Two motor drives of a battery truck, 1.7 and 0.6 kg, share this part, which fixes them to an 8 mm steel bulkhead and leads up to about 100 W of heat into it. Measured from the truck's centre line and the floor, the larger drive is centred at 305 and 495 mm with M5 screws 124 apart across and 184 up, the smaller at 165 and 465 mm with M5 screws 84 across and 134 up; the screws reach 5 mm past the drives' feet. The free patch of wall runs from 85 to 394 mm across and from 346 to 651 mm up, under a closed hood, and 200 are needed a year.

Heat decides the material. Aluminium conducts about three times as well as the steel wall, so it spreads the warmth from two small feet over a large area before the wall takes it. I use 6061-T6, which also holds a thread.

The plate is 286 x 270 mm, most of the free patch. At 6 mm thick it gives the M5 screws 5 mm of thread without letting them touch the wall. The drives screw into eight tapped holes, so they can be fitted and wired to the plate on a bench.

Four M6 screws hold it to the bulkhead, 260 mm apart across and 244 up. There they lie outside both drives' feet, and a fitter can take the whole panel off with the drives on it. It is laser-cut, drilled and tapped.

The model, in FreeCAD:

```python
"""Drive plate."""

import FreeCAD as App
import Part
from FreeCAD import Vector

CLEAR = {3: 3.4, 4: 4.5, 5: 5.5, 6: 6.6, 8: 9, 10: 11, 12: 13.5, 16: 17.5}


def grid(us, vs):
    return [(u, v) for u in us for v in vs]


def moved(points, u, v):
    return [(u + a, v + b) for a, b in points]


SINK_AT, SINK_SIZE, SINK_T, SINK_SCREWS = (242, 495), (286, 270), 6, grid((-130, 130), (-122, 122))
# Wall units: middle, size
TRACTION_DRIVE = ((305, 495), (140, 170, 60))
STEERING_DRIVE = ((165, 465), (100, 120, 45))


def slab(w, h, r, at, t):
    box = Part.makeBox(w, h, t, Vector(at[0] - w / 2, at[1] - h / 2, 0))
    corners = [e for e in box.Edges if e.BoundBox.ZLength > t / 2]
    return box.makeFillet(r, corners)


def rods(d, points, length):
    return [Part.makeCylinder(d / 2, length, Vector(u, v, 0)) for u, v in points]


def ears(unit):
    """Where a wall unit's four screws lie, about its middle."""
    w, h, _ = unit[1]
    return grid((-w / 2 + 8, w / 2 - 8), (-h / 2 - 7, h / 2 + 7))


def unit_screws(*units):
    return [spot for unit in units for spot in moved(ears(unit), *unit[0])]


plate = slab(*SINK_SIZE, 6, SINK_AT, SINK_T)
plate = plate.cut(rods(CLEAR[6], moved(SINK_SCREWS, *SINK_AT), SINK_T))
plate = plate.cut(rods(5, unit_screws(TRACTION_DRIVE, STEERING_DRIVE), SINK_T))

result = plate
Part.show(result)
```
